A short input shaft carries a belt pulley's torque into the strain wave gear that bends a robot's wrist. Along its axis, from the inner end of the gear's hub: the hub fills 0 to 11.5 mm, ball bearings of 8 mm bore lie at 11.5 to 16.5 and 33 to 38, with a loose spacer between them, and the pulley's hub fills 38 to 50. On the hub's outer face lies a cap, 2.5 mm thick there, with a countersunk M3 × 8 screw through its middle. Hub and pulley have 8 mm bores with 3 mm keyways, 1.4 mm deep; the pulley is pressed on by 0.02 mm. Everything must be clamped as one stack, and the shaft can only be pushed in from the gear's end. It turns at up to 5,400 rpm with 3 N m at peak, in grease. We build 400 a year.

Since the shaft enters from one end through both bearings, it is a plain 8 mm diameter with a head at the gear's end. The 11 mm head, 2 mm thick, holds the stack from inside. An M3 thread in the other end pulls it together; the shaft stops 0.3 mm short of the pulley's face, so the screw draws its cap against the pulley and not against the shaft. Without the cap the screw's head would sink into the pulley's 8 mm bore.

Two keyseats, 10 mm long and 1.8 deep, carry the torque. The second key goes in only after the shaft has passed the bearings. At a keyseat about 6.2 mm of diameter is left: 16 × 3,000 / (π × 6.2³) = 64 N/mm² in shear, and some 68 where the screw's thread hollows it, which C45 bears without hardening. The thread's hole runs under the outer keyseat with 0.7 mm between them, so a larger screw would leave almost no wall.

It is turned from bar, and the keyseats are then milled.

CAD program (OpenSCAD, mm):

```openscad
// Bend shaft. z is the distance from the wrist's centre: the inner end of the gear's hub, where the brief counts from, is at z = 19.5.

$fn = 96;
eps = 0.1;

PRESS = 0.02;

// DIN 6885 A: shaft, width, length, depth in the shaft
key_shaft = 8;
key_width = 3;
key_length = 10;
key_sunk = 1.8;

// Small motor
shoulder = 3.5;
shaft_end = 15.2;
end_thread = 3;
end_thread_pitch = 0.5;
end_thread_depth = 7;
drill_point = 140;

HEAD_SIDE = 54;
SHAFT_END = HEAD_SIDE + shaft_end;
BEND_HEAD_Z = 19.5;
BEND_KEY_Z = 25.5;
HUB_KEY_Z = HEAD_SIDE + (shoulder + shaft_end) / 2;

head_d = 11;
head_height = 2;
chamfer = 0.3;

// A headed shaft whose end screw clamps all that sits on it.
module headed_shaft() {
    foot = BEND_HEAD_Z - head_height;
    rotate_extrude()
        polygon([
            [0, foot],
            [head_d / 2 - chamfer, foot],
            [head_d / 2, foot + chamfer],
            [head_d / 2, BEND_HEAD_Z],
            [key_shaft / 2, BEND_HEAD_Z],
            [key_shaft / 2, SHAFT_END - chamfer],
            [key_shaft / 2 - chamfer, SHAFT_END],
            [0, SHAFT_END]
        ]);
}

// Blind tapped hole, down from z = 0
module tapped(d, pitch, depth) {
    pilot = d - pitch;
    deep = depth + 3 * pitch;
    rotate_extrude()
        polygon([
            [0, eps],
            [0, -deep - pilot / 2 / tan(drill_point / 2)],
            [pilot / 2, -deep],
            [pilot / 2, -depth],
            [d / 2, -depth],
            [d / 2, eps]
        ]);
}

// Fit P9: the key is driven in.
module keyseat(z) {
    width = key_width - PRESS;
    translate([key_shaft / 2 - key_sunk, 0, z])
        rotate([0, 90, 0])
            linear_extrude(key_width)
                hull()
                    for (side = [-1, 1])
                        translate([side * (key_length - width) / 2, 0])
                            circle(d = width);
}

difference() {
    headed_shaft();
    translate([0, 0, SHAFT_END])
        tapped(end_thread, end_thread_pitch, end_thread_depth);
    for (z = [BEND_KEY_Z, HUB_KEY_Z])
        keyseat(z);
}
```
